A short shaft joins the last bevel gear of a robot's shoulder drive to the input of the joint's reducer. Smaller drive shafts run through it. Distances are from the gear's apex.

- Gear: bore Ø50 from 94.5 to 118 mm, keyway 3 wide and 1.4 deep, with a 0.5 mm shim behind it. In front is an open cup, Ø58, free from 89.5 mm on. The gear has no bearing of its own and must come off by hand.
- Reducer input: bore Ø50, tight on the shaft, from 144 mm, at least 20 mm long, with the same keyway.
- The next shaft inside is Ø42, turns separately and must not touch.
- Peak torque 15 N m, which also tips the gear on its seat with 17 N m.

Ten are needed each year.

The Ø42 shaft inside sets the bore at Ø44, for 1 mm of room all round. That leaves 3 mm of wall under the Ø50 seats and 1.2 mm under a keyseat, where torsion is only 15,000 / (2 × π × 23.5² × 1.2) = 3.6 MPa. So 304 will do, turned at its ends from drawn stock and ground on the journals.

The gear has no bearing beside it, so its clamp must keep it square. A nut on an M48 x 1 thread, inside the gear's cup, presses it through the shim against the Ø52 body at 118.5 mm. Tightened to 5.8 kN, it holds the gear flat well beyond 17 N m. The relief behind the thread leaves 1.3 mm of wall, which sees 31 MPa from that pull.

The other end, Ø50.01 and 20 mm long, is pressed into the reducer. Both seats have a 3 x 14 key on the same side, so one set-up mills both keyseats.

The part in build123d (millimetres):

```python
"""Drive stub A2."""

import math
from collections import namedtuple
from build123d import *

JOURNAL_FIT = 0.01
SEAT_FIT = 0.01
SLIP, REAM_RUN = 0.03, 0.6  # a keyed gear on its journal, and a dowel in the piece that comes off; how far the drill goes past a reamer
LEAD, EDGE = 0.5, 1  # chamfers: lead-in, and the seams that show
PITCH = {3: 0.5, 4: 0.7, 5: 0.8, 6: 1, 8: 1.25, 12: 1.75, 16: 1.5, 18: 1, 20: 1, 28: 1, 38: 1, 48: 1}
Level = namedtuple("Level", "teeth journal key nut hub bearing bore outside width")  # key: its length; nut: its thickness; hub: from the apex to the bearing, or to the crown's flange
LEVELS = {
    1: Level(54, 60, 14, None, 77, None, None, None, None),
    2: Level(46, 50, 14, 5, 109, 6811, 55, 72, 9),
    3: Level(38, 40, 14, 5, 82, 6809, 45, 58, 7),
    4: Level(30, 30, 8, 5, 58, 6807, 35, 47, 7),
    5: Level(22, 20, 8, 4, 40, 6805, 25, 37, 7),
    6: Level(14, 12, 8, None, 26, 6901, 12, 24, 6),
}
MODULE = 2.5
DEDENDUM = 2.75
TOOTH_FACE = 6.5
HUB_WALL = 3
CUP_RELIEF = 0.5
GEAR_SEAT = 11.5
SHAFT_WALL = 3
SHAFT_STEP = 1
THREAD_RELIEF = (2, 0.7)
CROWN_PILOT, CROWN_FLANGE, CROWN_WEB, CROWN_CIRCLE, CROWN_SCREWS = 78, 108, 6, 96, 6
STUB_SEAT, GENERATOR_NOSES = 20, {1: 6, 2: 6, 3: 6, 4: 6, 5: 3, 6: 6}
SHIM = 0.5
NEST_SPRING = (12.5, 16.5, 3)
NEST_CLIP, NEST_GROOVE, NEST_CLIP_EDGE = 1, 11.5, 1.5  # DIN 471
Key = namedtuple("Key", "width length sunk way")  # DIN 6885 A; sunk in the shaft; way: the hub's keyway
GEAR_KEY = Key(3, 8, 1.8, 1.4)
Stack = namedtuple("Stack", "name start r1 seam r2 gap r3 face disc seat web")
STACKS = {
    1: Stack("Base", 102, 131, 164, 135, 200, 139, 216, 8, 132, 5),
    2: Stack("Shoulder", 128, 124, 182, 129, 218, 136, 236, 10, 150, 5),
    3: Stack("Elbow", 77, 95, 130, 103, 167, 103, 186, 11, 109, 5),
    4: Stack("Forearm", 94, 69, 136, 75, 146, 52, 157, 0, 110, 4),
    5: Stack("Wrist", 44, 70, 68, 74, 81, 80, 104, 8, 52, 4),
    6: Stack("Tool", 131, 53, 143, 53, 159, 55, 173, 8, 135, 4),
}
RING_WALL = 4
ROOT2 = math.sqrt(2)


def broken(corners):
    """An outline whose corners (a, b, size) are chamfered by that size."""
    points = []
    for before, corner, after in zip([corners[-1], *corners], corners, [*corners[1:], corners[0]]):
        if len(corner) == 2:
            points.append(corner)
            continue
        for other in (before, after):
            share = corner[2] / math.dist(corner[:2], other[:2])
            points.append(tuple(c + (o - c) * share for c, o in zip(corner[:2], other)))
    return points


def sketch_of(corners, plane=Plane.XZ):
    with BuildSketch(plane) as outline:
        Polygon(*broken(corners), align=None)
    return outline.sketch


def ring(inner, outer, low, high, edge=0):
    """The half section of a plain ring."""
    corners = [(inner, low), (outer, low), (outer, high), (inner, high)]
    return [(*c, edge) if edge and c[0] else c for c in corners]


def circle_of(diameter, count, start=0, step=None):
    angles = [math.radians(start + k * (step or 360 / count)) for k in range(count)]
    return [(diameter / 2 * math.cos(a), diameter / 2 * math.sin(a)) for a in angles]


def under(z):
    return Plane((0, 0, z), (1, 0, 0), (0, 0, -1))


Holes = namedtuple("Holes", "face at kind d depth head sunk", defaults=(0, 0))
Groove = namedtuple("Groove", "radius bottom middle wide")  # round the Z axis, in a face of that radius


def reamer_drill(d):
    return round(d - 0.22, 1)


def drilled_depth(holes):
    return holes.depth + 2.5 * PITCH[holes.d] if holes.kind == "tap" else holes.depth


def hole_section(holes):
    r, deep = holes.d / 2, -holes.depth
    if holes.kind == "tap":
        core, bottom = r - PITCH[holes.d] / 2, -drilled_depth(holes)
        return [(0, 0), (r, 0), (r, deep), (core, deep), (core, bottom), (0, bottom - core * math.tan(math.radians(20)))]
    if holes.kind == "ream blind":
        core = reamer_drill(holes.d) / 2
        return [(0, 0), (r, 0), (r, deep), (core, deep), (core, deep - REAM_RUN), (0, deep - REAM_RUN)]
    if holes.sunk:
        return [(0, 0), (holes.head / 2, 0), (holes.head / 2, -holes.sunk), (r, -holes.sunk), (r, deep), (0, deep)]
    if holes.head:
        return [(0, 0), (holes.head / 2, 0), (r, r - holes.head / 2), (r, deep), (0, deep)]
    return ring(0, r, deep, 0)


def drill(patterns):
    """Cuts the patterns into the part that is being built."""
    for holes in patterns:
        tool = revolve(sketch_of(hole_section(holes)), Axis.Z, mode=Mode.PRIVATE)
        add([holes.face.location * Pos(x, y) * tool for x, y in holes.at], mode=Mode.SUBTRACT)


def cut_grooves(grooves, spots=((0, 0),)):
    for groove in grooves:
        inner, outer = (groove.bottom, groove.radius + 1) if groove.bottom < groove.radius else (0, groove.bottom)
        tool = revolve(sketch_of(ring(inner, outer, groove.middle - groove.wide / 2, groove.middle + groove.wide / 2)), Axis.Z, mode=Mode.PRIVATE)
        add([Pos(x, y) * tool for x, y in spots], mode=Mode.SUBTRACT)


def pitch_radius(axis):
    return MODULE * LEVELS[axis].teeth / 2


def journal_size(d):
    """The middle of k5, which is half as tight on the smallest bearing."""
    return d + (JOURNAL_FIT if d > LEVELS[6].journal else JOURNAL_FIT / 2)


def bearing_seat(outside):
    return (outside + SEAT_FIT) / 2


def tail_end(axis):
    return LEVELS[axis].hub + LEVELS[axis].width


def bearing_stop(axis):
    """Where a bearing's outer ring is backed, through its shim; A6's shim lies on the gear's side."""
    return tail_end(axis) + (SHIM if axis < 6 else 0)


def cup_floor(axis):
    return bearing_stop(axis + 1) + LEVELS[axis].nut


def nut_thread(axis):
    return LEVELS[axis].journal - 2 * SHAFT_STEP


def gear_bore(axis):
    """Each gear slips on by hand, except A6's pinion, which is pressed on its input shaft; the smallest shares its bearing's journal."""
    return {1: CROWN_PILOT, 6: LEVELS[6].journal + SLIP}.get(axis, LEVELS[axis].journal)


def gear_key(axis):
    return GEAR_KEY._replace(length=LEVELS[axis].key)


def gear_toe(axis):
    """The share of the cone that lies within the teeth's inner ends, and how far the gear's front is from the apex."""
    r = pitch_radius(axis)
    toe = 1 - TOOTH_FACE / (r * ROOT2)
    return toe, (r + (DEDENDUM + LEAD) / ROOT2) * toe


def cup_outline(axis, front):
    """From the seat's far end to the mouth: the next smaller gear's bearing slides in here."""
    inner = LEVELS[axis + 1]
    seat, lead = bearing_seat(inner.outside), inner.hub - EDGE
    return [(seat, lead), (seat + CUP_RELIEF, lead - CUP_RELIEF), (seat + CUP_RELIEF, front, LEAD)] if lead - front > 2 else [(seat, front, LEAD)]


def crown_screws():
    return circle_of(CROWN_CIRCLE, CROWN_SCREWS)


Seat = namedtuple("Seat", "key journal z")  # a keyseat on the shaft's +X side


def gear_seat(axis):
    middle = LEVELS[6].hub - GEAR_SEAT / 2 if axis == 6 else (cup_floor(axis) + THREAD_RELIEF[0] + tail_end(axis)) / 2
    return Seat(gear_key(axis), LEVELS[axis].journal, middle)


def shaft_bore(axis):
    return LEVELS[axis].journal / 2 - SHAFT_WALL if axis + 1 in LEVELS else 0


def shaft_start(axis):
    return bearing_stop(axis + 1) + LEAD


def nut_end(axis, shoulder, bore):
    """A shaft from its end to that shoulder: the ring nut's thread, and the gear's journal."""
    start, step, thread, journal = shaft_start(axis), cup_floor(axis) + THREAD_RELIEF[0], nut_thread(axis) / 2, (gear_bore(axis) - SLIP) / 2
    return [(bore, start), (thread, start, THREAD_RELIEF[1]), (thread, step), (journal, step, 0.3), (journal, shoulder), (LEVELS[axis].journal / 2 + SHAFT_STEP, shoulder)]


def thread_relief(axis):
    wide, deep = THREAD_RELIEF
    return Groove(nut_thread(axis) / 2, nut_thread(axis) / 2 - deep, cup_floor(axis) + wide / 2, wide)


def crown_spigot_from():
    return LEVELS[1].hub - CROWN_WEB


def crown_flange(face):
    """From the spigot's end to the back of the flange that A1's crown is screwed to."""
    spigot = (CROWN_PILOT - SLIP) / 2
    return [(spigot, crown_spigot_from(), LEAD), (spigot, face), (CROWN_FLANGE / 2, face, LEAD), (CROWN_FLANGE / 2, face + CROWN_WEB, LEAD)]


def crown_threads(face):
    return Holes(under(face), crown_screws(), "tap through", 5, CROWN_WEB)


def clip_at(sprung):
    """Where a circlip begins on an A6 shaft: it bears on the gear, or on the spring before it."""
    return gear_toe(6)[1] - NEST_CLIP - (NEST_SPRING[2] if sprung else 0)


def clip_groove(clip, away):
    """For the circlip whose outer face is there; its play is on the gear's side."""
    return Groove(LEVELS[6].journal / 2, NEST_GROOVE / 2, clip + away * (NEST_CLIP + 0.1) / 2, NEST_CLIP + 0.1)


def drive_stub(axis):
    """The outermost shaft of a nest, from its gear into the wave generator. A1's is a bell round A2's gear; the tool's is long, and has a bearing and a circlip."""
    level, nose, bore = LEVELS[axis], STACKS[axis].seat - GENERATOR_NOSES[axis], shaft_bore(axis)
    journal, body = journal_size(level.journal) / 2, level.journal / 2 + SHAFT_STEP
    end, seat = [(body, nose), (journal, nose), (journal, nose + STUB_SEAT, LEAD), (bore, nose + STUB_SEAT)], Seat(gear_key(axis), level.journal, nose + STUB_SEAT / 2)
    if axis == 1:
        floor, bell = bearing_stop(2), LEVELS[2].outside / 2 + HUB_WALL
        outside = [*crown_flange(level.hub), (bell, level.hub + CROWN_WEB, EDGE), (bell, floor + RING_WALL, EDGE), (body, floor + RING_WALL, EDGE)]
        return [*outside, *end, (bore, floor), (bearing_seat(LEVELS[2].outside), floor), *cup_outline(1, crown_spigot_from())], [seat], [], [crown_threads(level.hub)]
    if axis == 6:
        start = clip_at(True) - NEST_CLIP_EDGE
        return [(0, start), (journal, start, LEAD), (journal, tail_end(6)), (body, tail_end(6)), *end], [gear_seat(6), seat], [clip_groove(clip_at(True), 1)], []
    return nut_end(axis, tail_end(axis) + SHIM, bore) + end, [gear_seat(axis), seat], [thread_relief(axis)], []


def keyseat_plane(seat):
    return Plane((seat.journal / 2 - seat.key.sunk, 0, seat.z), (0, 0, 1), (1, 0, 0))


def keyed_shaft(outline, seats, grooves, patterns):
    with BuildPart() as shaft:
        revolve(sketch_of(outline), Axis.Z)
        cut_grooves(grooves)
        drill(patterns)
        for seat in seats:
            with BuildSketch(keyseat_plane(seat)):
                SlotOverall(seat.key.length, seat.key.width)
            extrude(amount=seat.key.width, mode=Mode.SUBTRACT)
    return shaft.part


result = keyed_shaft(*drive_stub(2))
```
